This piston works in the air cylinder of a prosthetic knee, in an anodised aluminium liner of 28 mm bore, with a stroke of 37.5 mm and up to 500 N; it hangs on the M5 stud of a 7 mm rod. Two nested springs, 17 mm outside, push it up from a seat that lies 39.8 mm below its lower face with the rod out, and they need 23 mm even when fully closed, while the cylinder head above has a recess 20 mm across and 20 mm deep. It carries a bought Z seal of 28 by 22 by 2.25 mm and, for a sensor, a ring magnet of 26 by 20 by 3 mm; 400 a year.

At full stroke only 2.3 mm remain between the piston's face and the springs' seat, and the springs need 23. So the piston is a hat. A pocket of 17.5 mm, 28.5 mm deep, takes the springs up into a crown of 19.5 mm, which enters the head's recess with 0.25 mm a side. That leaves the springs nearly 31 mm.

The crown's wall is 1 mm. Its 58 mm² carry 500 N at 9 MPa. A 2.5 mm end with a 5.1 mm hole takes the rod's stud.

The working part is 11 mm long; its upper 8 mm are 27.9 mm across, with a groove of 22 mm root for the seal. The magnet is glued on a 19.9 mm spigot at the lower end.

6061 keeps the moving mass low and takes an anodised coat for sliding. Pocket, magnet seat and seal groove are turned in one chucking, so they run true; the crown follows in a second.

The part in build123d (millimetres):

```python
"""Piston. With the cylinder's air valve shut, air and springs push it back with 500 N, or 10 N m about the knee, at 65 degrees of bend."""

import math
from build123d import *

BORE = 28
PISTON_T = 11
ROD_THREAD = 5
POCKET_D = 17.5
POCKET_L = 28.5
CROWN_D = 19.5
CROWN_L = 31
MAGNET_BORE = 20
MAGNET_T = 3


def belt(circles):
    """The face inside a belt laid anticlockwise round circles (x, y, r); r < 0 is a hollow corner, 0 a sharp one."""
    spans, circles = [], [a for a, b in zip(circles, circles[1:] + circles[:1]) if math.dist(a, b) > 1e-6]
    for (ax, ay, ar), (bx, by, br) in zip(circles, circles[1:] + circles[:1]):
        turn = math.atan2(by - ay, bx - ax) - math.acos(max(-1, min(1, (ar - br) / math.hypot(bx - ax, by - ay))))
        out = Vector(math.cos(turn), math.sin(turn))
        spans.append((Vector(ax, ay) + out * ar, Vector(bx, by) + out * br, Vector(-out.Y, out.X)))
    edges = []
    for (start, end, way), (following, _, _) in zip(spans, spans[1:] + spans[:1]):
        if (end - start).length > 1e-5:
            edges.append(Edge.make_line(start, end))
        if (following - end).length > 1e-5:
            edges.append(Edge.make_tangent_arc(end, way, following))
    return Face(Wire(edges))


def outline(corners):
    """The face inside corners (x, y) or (x, y, radius)."""
    if sum(a[0] * b[1] - b[0] * a[1] for a, b in zip(corners, corners[1:] + corners[:1])) < 0:
        corners = corners[::-1]
    circles = []
    for before, here, after in zip(corners[-1:] + corners[:-1], corners, corners[1:] + corners[:1]):
        corner, r = Vector(*here[:2]), here[2] if len(here) > 2 else 0
        a, b = (Vector(*before[:2]) - corner).normalized(), (Vector(*after[:2]) - corner).normalized()
        centre = corner + (a + b) * (r / abs(a.cross(b).Z)) if r else corner
        circles.append((centre.X, centre.Y, math.copysign(r, b.cross(a).Z)))
    return belt(circles)


def turned(profile, mode=Mode.ADD, at=Location()):
    """Revolves a half section of (diameter, z) corners about z."""
    revolve(at * Plane.XZ.location * outline([(d / 2, *rest) for d, *rest in profile]), Axis.Z.located(at), mode=mode)


def groove(d, root, start, width):
    return [(d, start), (root, start), (root, start + width), (d, start + width)]


PISTON_D, PISTON_RING_Z, PISTON_SEAL_ROOT, PISTON_SEAL_W = BORE - 0.1, 8, 22, 2.5  # the groove takes a 28 x 22 x 2.25 pneumatic Z seal
PISTON = [(POCKET_D + 0.6, 0), (MAGNET_BORE - 0.7, 0), (MAGNET_BORE - 0.1, 0.3), (MAGNET_BORE - 0.1, MAGNET_T), (PISTON_D - 1, MAGNET_T),
          (PISTON_D, MAGNET_T + 0.5), *groove(PISTON_D, PISTON_SEAL_ROOT, PISTON_RING_Z - PISTON_SEAL_W / 2, PISTON_SEAL_W),
          (PISTON_D, PISTON_T - 0.5), (PISTON_D - 1, PISTON_T), (CROWN_D, PISTON_T), (CROWN_D, CROWN_L - 0.5), (CROWN_D - 1, CROWN_L),
          (ROD_THREAD + 0.1, CROWN_L), (ROD_THREAD + 0.1, POCKET_L), (POCKET_D, POCKET_L), (POCKET_D, 0.3)]

with BuildPart() as part:
    turned(PISTON)

result = part.part
```
